This part holds the swinging pawl that ends a robot's turn about its base. Datum: the pawl's pivot axis, with x toward the robot's axis and z up from the base's milled seat.

- Seat: x -40 to 125, y ±111. Four M16 threads at x -14 and 52, y ±84; a round dowel and a diamond pin, both 20 mm and standing 25 mm out of the seat, at x 19, y ±84.
- Pawl: 24 mm thick, underside at z 40, hub radius 24, nose radius 12 at 154 mm. It swings 15° each way on a shoulder screw, 20 x 30 mm with M16 thread, and needs 0.5 mm of end play.
- Two buffers, 40 mm across and 45 high, end the swing.
- The passing pin sweeps to x 121; the turntable passes at z 82.
- The pin pushes the pawl sideways with 38 kN at x 141. In a harder crash the pawl must bend first.
- An 8 mm setting pin enters from above at x 76, y 93.
- Quantity: 300 a year.

The 38 kN acts 122 mm ahead of the dowels, so it also twists the housing. Ignoring screw friction, the round dowel takes 38 kN across and 38 x 122 / 168 = 28 kN along, together 47 kN. On 314 mm² that is 150 MPa in shear.

I mill the housing from an S355 block, 153 x 210 x 78 mm. It stays 2 mm clear of the pin and 4 mm below the turntable. One pocket, 38 mm deep, holds pawl and buffers. The buffers sit in nests 20 mm deep and 39 mm across, which grip them.

On each side the pocket wall has a rounded knuckle, 68 mm along the pawl, which it meets 5° beyond the buffer's contact. In a crash the pawl bends over it.

The pivot's socket is 5.5 mm deep: 30 - 5.5 - 24 leaves the 0.5 mm of play. The M16 heads are sunk 22 mm.

CAD program (FreeCAD, mm):

```python
"""Stop housing. The origin is on the robot's axis at floor level; the brief's datum lies at x -398, z 250."""

import math

import FreeCAD as App
import Part
from FreeCAD import Vector

LEAD_IN = 0.8  # chamfer of bores and spigots
SCREW_CLEAR, SCREW_SINK = 17.5, 26  # M16


def polar(r, angle):
    return r * math.cos(math.radians(angle)), r * math.sin(math.radians(angle))


def belt(circles, z):
    """The outline round (x, y, radius) circles, counter-clockwise; a negative radius is a hollow."""
    ways = [math.atan2(b[1] - a[1], b[0] - a[0]) - math.asin((b[2] - a[2]) / math.dist(a[:2], b[:2]))
            for a, b in zip(circles, circles[1:] + circles[:1])]

    def touch(c, way):
        return Vector(c[0] + c[2] * math.sin(way), c[1] - c[2] * math.cos(way), z)

    edges = []
    for k, c in enumerate(circles):
        turn = math.copysign((math.copysign(1, c[2]) * (ways[k] - ways[k - 1])) % math.tau, c[2])
        start, middle, end = (touch(c, ways[k - 1] + turn * part) for part in (0, 0.5, 1))
        edges.append(Part.Arc(start, middle, end).toShape())
        edges.append(Part.LineSegment(end, touch(circles[(k + 1) % len(circles)], ways[k])).toShape())
    return Part.Face(Part.Wire(edges))


def oblong(x0, x1, y0, y1, r):
    """The corner circles of a rounded rectangle."""
    return [(x0 + r, y0 + r, r), (x1 - r, y0 + r, r), (x1 - r, y1 - r, r), (x0 + r, y1 - r, r)]


ZERO_PIN = 8

STOP_Z, STOP_X, STOP_HALF, STOP_TOP = 250, (-432, -279), 105, 328
STOP_SCREWS = [(x, y) for x in (-412, -346) for y in (-84, 84)]
STOP_DOWELS = [(-379, y) for y in (-84, 84)]
STOP_DOWEL = 20
J1_ZERO = (-322, 93)
DOWEL_LENGTH = 50
DOWEL_ROOM = 0.5  # over a pin that is shut in between two blind holes, so that it cannot walk out of either
PAWL_AT, PAWL_REACH, PAWL_SWING, PAWL_PIN_D = Vector(-398, 0, 290), 154, 15, 20
PIVOT_THREAD = 16
PIVOT_SUNK = 5.5
PAWL = [(0, 0, 24), (PAWL_REACH, 0, 12)]
STOP_OUTLINE = oblong(*STOP_X, -STOP_HALF, STOP_HALF, 8)
BUFFER_D = 40
BUFFER_SUNK = 20
BUFFER_AT = 99
KNUCKLE_R = 8
KNUCKLE_AT = 68
OVERRUN = 5


def beside_pawl(swing, along, r):
    """The middle of a circle that touches the pawl's flank, so far along it."""
    (_, _, hub), (_, _, nose) = PAWL
    flank = swing - math.copysign(math.degrees(math.asin((hub - nose) / PAWL_REACH)), swing)
    spot = PAWL_AT + Vector(*polar(along, flank), 0) + Vector(*polar(hub + r, flank + math.copysign(90, swing)), 0)
    return spot.x, spot.y


BUFFERS = [beside_pawl(way * PAWL_SWING, BUFFER_AT, BUFFER_D / 2) for way in (-1, 1)]


def pocket_side(way):
    x, y = BUFFERS[way > 0]
    knuckle = beside_pawl(way * (PAWL_SWING + OVERRUN), KNUCKLE_AT, KNUCKLE_R)
    return [(*knuckle, -KNUCKLE_R), (x, y, BUFFER_D / 2), (STOP_X[1], y, BUFFER_D / 2)]


STOP_POCKET = [(PAWL_AT.x, 0, PAWL[0][2] + 1), *pocket_side(-1), *pocket_side(1)[::-1]]
STOP_SEAT = STOP_TOP - 22

housing = belt(STOP_OUTLINE, STOP_Z).extrude(Vector(0, 0, STOP_TOP - STOP_Z))
cuts = [belt(STOP_POCKET, PAWL_AT.z).extrude(Vector(0, 0, STOP_TOP - PAWL_AT.z + 1))]

# counterbores and screw holes
for x, y in STOP_SCREWS:
    cuts.append(Part.makeCylinder(SCREW_SINK / 2, STOP_TOP - STOP_SEAT + 1, Vector(x, y, STOP_SEAT)))
    cuts.append(Part.makeCylinder(SCREW_CLEAR / 2, STOP_SEAT - STOP_Z + 2, Vector(x, y, STOP_Z - 1)))

# buffer nests
for x, y in BUFFERS:
    cuts.append(Part.makeCylinder((BUFFER_D - 1) / 2, BUFFER_SUNK + 1, Vector(x, y, PAWL_AT.z - BUFFER_SUNK)))

# pivot socket and pivot screw
socket_z = PAWL_AT.z - PIVOT_SUNK
cuts.append(Part.makeCylinder(PAWL_PIN_D / 2, PIVOT_SUNK + 1, Vector(PAWL_AT.x, PAWL_AT.y, socket_z)))
cuts.append(Part.makeCylinder(PIVOT_THREAD / 2, socket_z - STOP_Z + 2, Vector(PAWL_AT.x, PAWL_AT.y, STOP_Z - 1)))

# J1 zero
zero_r = ZERO_PIN / 2
zero_floor = STOP_TOP - 2 * ZERO_PIN
cuts.append(Part.makeCylinder(zero_r, 2 * ZERO_PIN + 1, Vector(*J1_ZERO, zero_floor)))
cuts.append(Part.makeCone(0, zero_r, 0.6 * zero_r, Vector(*J1_ZERO, zero_floor - 0.6 * zero_r)))

# dowel bores
dowel_r = STOP_DOWEL / 2
for x, y in STOP_DOWELS:
    mouth = Vector(x, y, STOP_Z - 0.5)
    cuts.append(Part.makeCylinder(dowel_r, DOWEL_LENGTH / 2 + DOWEL_ROOM + 0.5, mouth))
    cuts.append(Part.makeCone(dowel_r + LEAD_IN + 0.5, dowel_r, LEAD_IN + 0.5, mouth))

for tool in cuts:
    housing = housing.cut(tool)

result = housing.removeSplitter()
Part.show(result)
```
